- Takes the bending of a toy's elbow round a corner to its wrist, so that the fist turns as the arm straightens.
- Datum: the gear's own axis, and the plane of the wrist's axis, which crosses it at a right angle.
- Driver: a fixed gear of 12 teeth, module 0.8, 25° pressure angle, 11.2 mm away, lying 7.3 to 10.2 mm from the plane.
- Driven: a 12-tooth pinion of the same module on the wrist's axis, from 5.4 to 8.2 mm out from the gear's axis.
- Turns on a 4.4 mm pin; pin head and forearm leave 4.5 mm between them, from 5.6 mm off the plane outward.
- The wrist slips at about 12 N mm; the elbow moves 108°.
- Dry running, 120,000 a year.

The centre distance asks for 2 × 11.2 / 0.8 − 12 = 16 teeth. The drive must also turn a right angle, so one moulding carries spur teeth on one side and 16 crown teeth on the other.

A disc 14.6 mm in diameter and about 1.2 mm thick lies between them. It covers the ends of the spur teeth and gives the crown teeth a common root. The crown teeth stand 1.55 mm high and taper to their tips, and they lie 5.5 to 7.1 mm from the axis, where the pinion's end reaches.

The slipping wrist limits the tooth load to 12 / 4.8 = 2.5 N, which ABS carries dry, even over the crown teeth's 1.6 mm of face. The body is 4.2 mm thick in 4.5 mm of room, and its 4.6 mm bore leaves 0.2 mm on the pin. Both sets of teeth release along the axis, so the mould needs no side core.

The model, in build123d:

```python
"""Elbow gear."""

import math
from functools import cache
from itertools import combinations
from build123d import *

PLAY = 0.2  # on the diameter of a pivot, and beside it
SIDE = Plane.YZ
X = Vector(1, 0, 0)
BOTH = (1, -1)


def polar(centre, radius, angle):
    return centre[0] + radius * math.cos(math.radians(angle)), centre[1] + radius * math.sin(math.radians(angle))


def bearing(a, b):
    return math.degrees(math.atan2(b[1] - a[1], b[0] - a[0]))


def turned(at, way, *profile):
    """A revolve about the line from at along way; the profile lists (distance along it, diameter)."""
    points = [(0, 0, profile[0][0]), *[(d / 2, 0, t) for t, d in profile if d], (0, 0, profile[-1][0])]
    return Plane(at, z_dir=way).location * Solid.revolve(Face(Wire.make_polygon(points)), 360, Axis.Z)


def facets(*points):
    """The convex, flat-faced body over these corners."""
    points, planes = [Vector(p) for p in points], {}
    for a, b, c in combinations(points, 3):
        if (normal := (b - a).cross(c - a)).length > 1e-6:
            heights = [(p - a).dot(normal.normalized()) for p in points]
            if min(heights) > -1e-7 or max(heights) < 1e-7:
                planes[tuple(k for k, h in enumerate(heights) if abs(h) < 1e-7)] = normal
    faces = []
    for corners, normal in planes.items():
        plane = Plane(sum((points[k] for k in corners), Vector()) / len(corners), z_dir=normal)
        faces.append(Face(Wire.make_polygon(sorted((points[k] for k in corners), key=lambda p: bearing((0, 0), tuple(plane.to_local_coords(p)))))))
    return Solid(Shell(faces)).fix()


def cut(*tools):
    add(list(tools), mode=Mode.SUBTRACT)


FOREARM_X = 11.5
MODULE, PRESSURE, BACKLASH = 0.8, 25, 0.16
IDLER_TEETH = 16
PINION_TEETH = 12
SUN_FACES = (1.5, 4.4)
CROWN_ROOT = -MODULE * (PINION_TEETH / 2 + 1.25)  # where the crown teeth stand on the disc, along x from the plane of the wrist's axis
GEAR_AXLE = 4.4


def gear_outline(teeth, centre=(0, 0), turn=0):
    """Involute teeth, the first of them at the angle turn."""
    pitch = MODULE * teeth / 2
    base, root, tip = pitch * math.cos(math.radians(PRESSURE)), pitch - 1.25 * MODULE, pitch + 0.9 * MODULE
    roll = lambda r: math.tan(math.acos(min(base / r, 1))) - math.acos(min(base / r, 1))
    half = lambda r: math.degrees((math.pi * MODULE - BACKLASH * 2) / (4 * pitch) + roll(pitch) - roll(r))
    edges = []
    for k in range(teeth):
        flank = lambda s, k=k: [polar(centre, r, turn + 360 * k / teeth + s * half(r)) for r in (root, pitch, tip)]
        edges += [Edge.make_three_point_arc(*flank(-1)), Edge.make_line(flank(-1)[2], flank(1)[2]), Edge.make_three_point_arc(*flank(1)[::-1]), Edge.make_line(flank(1)[0], flank(-1, k + 1)[0])]
    return Face(Wire(edges))


@cache
def make_elbow_gear():
    """Spur teeth for the upper arm, and crown teeth behind a shroud for the wrist. Its origin is where its axis crosses the plane of the wrist's axis, and it lies toward -x from there."""
    low, high = (x - FOREARM_X for x in SUN_FACES)
    pitch = MODULE * IDLER_TEETH / 2
    tooth = facets(*[(x, y, s * half) for s in BOTH for x, y, half in ((CROWN_ROOT - 0.2, pitch - 0.9, 0.8), (CROWN_ROOT - 0.2, pitch + 0.7, 0.95), (CROWN_ROOT + 1.55, pitch - 0.8, 0.2), (CROWN_ROOT + 1.55, pitch + 0.6, 0.2))])
    with BuildPart() as gear:
        add([Solid.extrude(SIDE.offset(low) * gear_outline(IDLER_TEETH), X * (high - low + 0.2)), turned((0, 0, 0), X, (high + 0.1, 2 * pitch + 1.8), (CROWN_ROOT, 2 * pitch + 1.8))])
        add([Rot(360 * k / IDLER_TEETH, 0, 0) * tooth for k in range(IDLER_TEETH)])
        cut(turned((0, 0, 0), X, (low - 0.1, 8.8), (low + 0.8, 8.6)) - turned((0, 0, 0), X, (low - 0.2, 6.3), (low + 0.9, 6.5)))
        cut(turned((0, 0, 0), X, (low - 0.1, GEAR_AXLE + PLAY), (high - 0.2, GEAR_AXLE + PLAY), (CROWN_ROOT + 0.1, GEAR_AXLE + PLAY + 0.15)))
    return gear.part


result = make_elbow_gear()
```
